Background: each vertical arm of a take-out robot is pulled by an open toothed belt, fixed to the arm at both ends. This part holds one belt end.

Requirements, measured from the part's end toward the anchor and up from the arm's flat side, on which it lies:
- Belt: AT5 x 25, teeth downward, its 2 mm body 7 to 9 mm above the arm. It begins 15 mm from the datum.
- A clamp plate presses on the belt from 15 to 85 mm. Its six M4 screws stand at 25, 50 and 75 mm, 15.5 mm to either side of the centre line.
- Anchor: one M5 screw along the belt, 8 mm above the arm, entering 6 to 9.5 mm. At one end of the arm it also sets the tension.
- Pull: 1,140 N at the drive's peak.
- Walls pass 25 mm to either side of the centre line.
- 1,200 a year.

The belt end must hold 1,140 N and still be adjustable, so the teeth carry the load and the clamp only keeps them engaged. Fourteen grooves at 5 mm pitch take 81 N each. They are 1.2 mm deep and 2.6 mm wide at the floor, with 25 degree flanks, to suit AT5.

The seat is 7 mm thick, which puts the belt at its given height. A heel 14 mm long rises to 15 mm, so that the M5 screw can pull at 8 mm, the middle of the belt's body. The pull then does not tip the seat. The thread is 10 mm deep, more than the screw ever enters.

At 39 mm wide, the seat leaves room for the clamp's screws beside the belt, so no hole weakens it.

Mild steel holds the small threads through repeated adjustment. The seat is sawn from bright flat bar, stepped and grooved straight across, then drilled and tapped in a jig and zinc-plated.

CAD program (build123d, mm):

```python
"""Belt seat. Origin at the back of its heel."""

import math
from collections import namedtuple
from build123d import *

X, Y, Z = Vector(1, 0, 0), Vector(0, 1, 0), Vector(0, 0, 1)
Thread = namedtuple("Thread", "pitch clear sink head high key")
M = {3: Thread(0.5, 3.4, 6.5, 5.5, 3, 2.5), 4: Thread(0.7, 4.5, 8, 7, 4, 3), 5: Thread(0.8, 5.5, 9.5, 8.5, 5, 4),
     6: Thread(1, 6.6, 11, 10, 6, 5), 8: Thread(1.25, 9, 14.5, 13, 8, 6), 10: Thread(1.5, 11, 17.5, 16, 10, 8)}
Motor = namedtuple("Motor", "square pilot circle screw shaft shaft_l length")
MOTOR_400 = Motor(60, 50, 70, 5, 14, 30, 86)
BELT_T = 2
BELT_PITCH = 5
GROOVE_W = 2.6
GROOVE_H = 1.2
GROOVE_FLANK = 25
SEAT_T = 7
CLAMP_T = 6
CLAMP_L = 70
CLAMP_RIM = 7
CLAMP_PITCH = 25
HEEL_L = 14
CLAMP_X0 = 15
CLAMP_TOP = SEAT_T + BELT_T + CLAMP_T
JACK_Z = SEAT_T + BELT_T / 2
JACK_THREAD = 10
Drive = namedtuple("Drive", "teeth pulley_d belt_w idler_d spread reach reducer_l adapter_l motor shift", defaults=[0])
LIFT_DRIVE = Drive(30, 47, 25, 50, 28.5, 87, 62, 24, MOTOR_400, 22)  # the seat takes only belt_w, the belt's width, from it


def frame(at, z_dir=Z, x_dir=None):
    return Plane(origin=Vector(at), z_dir=z_dir, x_dir=x_dir).location


def rounds(points, way, d, length, mode=Mode.ADD):
    """Cylinders that start at the points and run along way."""
    with Locations(*[frame(p, way) for p in points]):
        Cylinder(d / 2, length, align=(Align.CENTER, Align.CENTER, Align.MIN), mode=mode)


def holes(points, way, d, depth):
    rounds(points, way, d, depth, Mode.SUBTRACT)


def tapped(points, way, size, depth):
    """Blind threads, drilled three pitches deeper."""
    holes(points, way, size, depth)
    holes(points, way, size - M[size].pitch, depth + 3 * M[size].pitch)


def tooth_row(x0, length, half_w, z, width=GROOVE_W, mode=Mode.SUBTRACT):
    """Grooves for a belt's teeth, across a face at z; or those teeth."""
    floor, mouth = width / 2, width / 2 + GROOVE_H * math.tan(math.radians(GROOVE_FLANK))
    with BuildSketch() as sketch:
        with Locations((x0 + length / 2, z)):
            with GridLocations(BELT_PITCH, 0, length // BELT_PITCH, 1):
                Polygon((-floor, -GROOVE_H), (floor, -GROOVE_H), (mouth, 0), (-mouth, 0), align=None)
    prism(sketch.sketch, "y", -half_w, half_w, mode)


def outline(points, radius=0):
    """A polygon; a corner takes its own third number, or radius, as its fillet."""
    points = [p for k, p in enumerate(points) if p[:2] != points[k - 1][:2]]
    if sum(a[0] * b[1] - a[1] * b[0] for a, b in zip(points, points[1:] + points[:1])) < 0:
        points.reverse()
    with BuildSketch() as sketch:
        Polygon(*[p[:2] for p in points], align=None)
        for p in points:
            if r := p[2] if len(p) > 2 else radius:
                fillet(sketch.vertices().sort_by_distance((p[0], p[1], 0))[0], r)
    return sketch.sketch


def prism(sketch, axis, start, end, mode=Mode.ADD):
    """The sketch run along an axis; its coordinates are the other two, in the order x, y, z."""
    plane, way = {"x": (Plane.YZ, X), "y": (Plane.XZ, Y), "z": (Plane.XY, Z)}[axis]
    extrude(Pos(way * start) * (plane * sketch), amount=end - start, dir=way, mode=mode)


def clamp_holes(drive, z=0):
    return [(CLAMP_X0 + CLAMP_L / 2 + k * CLAMP_PITCH, side * (drive.belt_w / 2 + 3), z) for k in (-1, 0, 1) for side in (-1, 1)]


drive = LIFT_DRIVE

w, x1 = drive.belt_w / 2 + CLAMP_RIM, CLAMP_X0 + CLAMP_L
with BuildPart() as part:
    prism(outline([(0, 0), (x1, 0), (x1, SEAT_T), (HEEL_L, SEAT_T), (HEEL_L, CLAMP_TOP), (0, CLAMP_TOP)]), "y", -w, w)
    tooth_row(CLAMP_X0, CLAMP_L, w, SEAT_T)
    holes(clamp_holes(drive), Z, 4, SEAT_T)
    tapped([(0, 0, JACK_Z)], X, 5, JACK_THREAD)

result = part.part
```
